Two water filters stand behind the left side of a bench cabinet. This part closes that side and is taken right off, without tools, to change them.

Datum: the end of the lower front tower.

- Three towers point outward, their ends level. The second is 115 mm behind the datum, the third 21 mm behind and 397 mm above.
- Each tower is 16 mm across and narrows to 10.8 mm over its last 4.5 mm. An 8 x 3 mm magnet lies 0.2 mm below its end.
- The cabinet's skin ends 9.4 mm inward of the datum. It reaches 93 mm forward, 158 back, 423 up and 25 down. The front leans in by 20° above 330 mm and below 68, the back by 17° above 350 and below 48. These four bends are rounded to a radius of 120 mm.
- The filters reach 8.6 mm outward of the datum. The hose that links them, 376 mm above it, reaches 9.0 mm outward.
- Fingers pull it off against about 22 N, to be tested.
- It is wiped with 70% ethanol.
- Quantity: 3,000 a year.

A door that comes right off needs to be placed and held, but not hinged. Sockets on the three towers place it and magnets hold it. No screw loads the plastic, which helps ABS that is wiped with ethanol.

It is an injection-moulded shell with a 2.5 mm wall, its sides drafted 4°. The inner face lies 11.5 mm outward of the tower ends, so the filters clear it by about 3 mm and the hose between them by 2.5 mm.

Each socket slides 8.6 mm over its tower with about 0.25 mm of play all round. Its 17 mm mouth finds the 10.8 mm tip even when the hand is 3 mm off. The lower two sockets are round. The upper one is 3 mm longer upright: over 397 mm, a 0.1% change in shrinkage moves it 0.4 mm, more than the play.

A hollow post inside each socket has a pocket 8.25 mm wide and 3.2 mm deep for the door's own magnet. A 24 mm wide notch halfway up the rear edge lets a finger in.

CAD program (CadQuery, mm):

```python
"""Filter door. x runs to the right from the cabinet's middle, y back and z up.

The datum, the end of the lower front tower, is at (-124, 110, 40).
"""

from math import radians, tan
import cadquery as cq

MID, KNEE, KNEE_R = 239, 370, 120  # the side view is symmetric about MID; the facets begin at KNEE
FRONT_LEAN, BACK_LEAN = 20, 17
HALF = 138
CORNER_R = 40
PANEL_HALF = 115
PANEL_FRONT = 17
PANEL_TOP = 463.5
SEAM_Y = 55
SEAM = 0.4
WALL = 2.5
BACK, BACK_KNEE = 268, 390
DOOR_TOWERS, DOOR_SEAT, DOOR_SOCKET, DOOR_SLOT, FINGER_R = [(110, 40), (225, 40), (131, 437)], 124, 10, 3, 12
TOWER_TIP = 8
MAGNET_SEAT = 8.25
MAGNET_POCKET = 3.2


def rise(run, angle):
    return run * tan(radians(angle))


def turned(points, angle=360):
    """A solid about X from (x, radius) corners."""
    return cq.Workplane("XY").polyline(points).close().revolve(angle, (0, 0, 0), (1, 0, 0))


def side_view(front, back, top, back_knee, inset=0):
    """The long octagon that the cabinet shows from the side."""
    front, back, top = front + inset, back - inset, top - inset
    knee, back_knee = KNEE - rise(inset, FRONT_LEAN / 2), back_knee - rise(inset, BACK_LEAN / 2)
    upper = [(front, knee), (front + rise(top - knee, FRONT_LEAN), top),
             (back - rise(top - back_knee, BACK_LEAN), top), (back, back_knee)]
    lower = [(y, 2 * MID - z) for y, z in reversed(upper)]
    return cq.Sketch().polygon(upper + lower + upper[:1]).vertices("<X or >X").fillet(KNEE_R - inset)


def magnet_post(length):
    """A hollow post with a magnet's pocket in its end at x = 0."""
    r = MAGNET_SEAT / 2
    return turned([(0, r), (0, r + 1.1), (length, r + 1.1 + length * 0.011), (length, r - 0.55 - length * 0.014),
                   (MAGNET_POCKET, r - 0.55), (MAGNET_POCKET, r)])


def side_form(inset=0, back_radius=10, edge=6):
    """The door's shell, or the room inside it, built on the right; the finished door is mirrored to the left."""
    start, lean = PANEL_HALF - 25, 4
    grow = rise(PANEL_HALF - start, lean)
    profile = side_view(PANEL_FRONT - 4, BACK + grow, PANEL_TOP - 1 + grow, BACK_KNEE, inset)
    form = (
        cq.Workplane("YZ", origin=(start, 0, 0))
        .placeSketch(profile)
        .extrude(HALF - inset - start, taper=lean)
    )
    # the +x face is rounded wide at the front, tighter at the back, top and bottom
    form = form.faces(">X").edges().filter(lambda e: e.Center().y < SEAM_Y).fillet(CORNER_R - inset)
    form = form.faces(">X").edges().sort(lambda e: e.Center().y)[-5:].fillet(back_radius - inset)
    form = form.faces("<Z or >Z").edges().filter(lambda e: e.Center().x > start + 1).fillet(edge - inset)
    outer = cq.Workplane("YZ", origin=(PANEL_HALF + SEAM - inset, 0, 0)).rect(1000, 1000).extrude(HALF)
    return form.intersect(outer)


deep = HALF - DOOR_SEAT
socket = [(-DOOR_SOCKET, TOWER_TIP + 1), (-DOOR_SOCKET, TOWER_TIP + 1.6), (deep, TOWER_TIP + 1.85),
          (deep, TOWER_TIP + 0.1), (2 - DOOR_SOCKET, TOWER_TIP + 0.3)]
plain = turned(socket)

# the two lower sockets place the door; the upper one is an upright slot, which takes up shrinkage
end = turned(socket, 180).translate((0, 0, DOOR_SLOT / 2))
side = cq.Workplane("XY").polyline(socket).close().extrude(DOOR_SLOT / 2, both=True)
slotted = end.union(side).union(side.mirror("XZ")).union(end.mirror("XY"))

room = side_form(WALL)
for (y, z), sleeve in zip(DOOR_TOWERS, (plain, plain, slotted)):  # sockets and magnet posts
    room = room.cut(sleeve.translate((DOOR_SEAT, y, z)))
    room = room.cut(magnet_post(deep).translate((DOOR_SEAT, y, z)))

# finger notch
notch = cq.Workplane("XZ", origin=(PANEL_HALF, BACK, MID)).circle(FINGER_R).extrude(FINGER_R / 2, both=True)

door = side_form().cut(room).cut(notch).mirror("YZ")

result = door
```
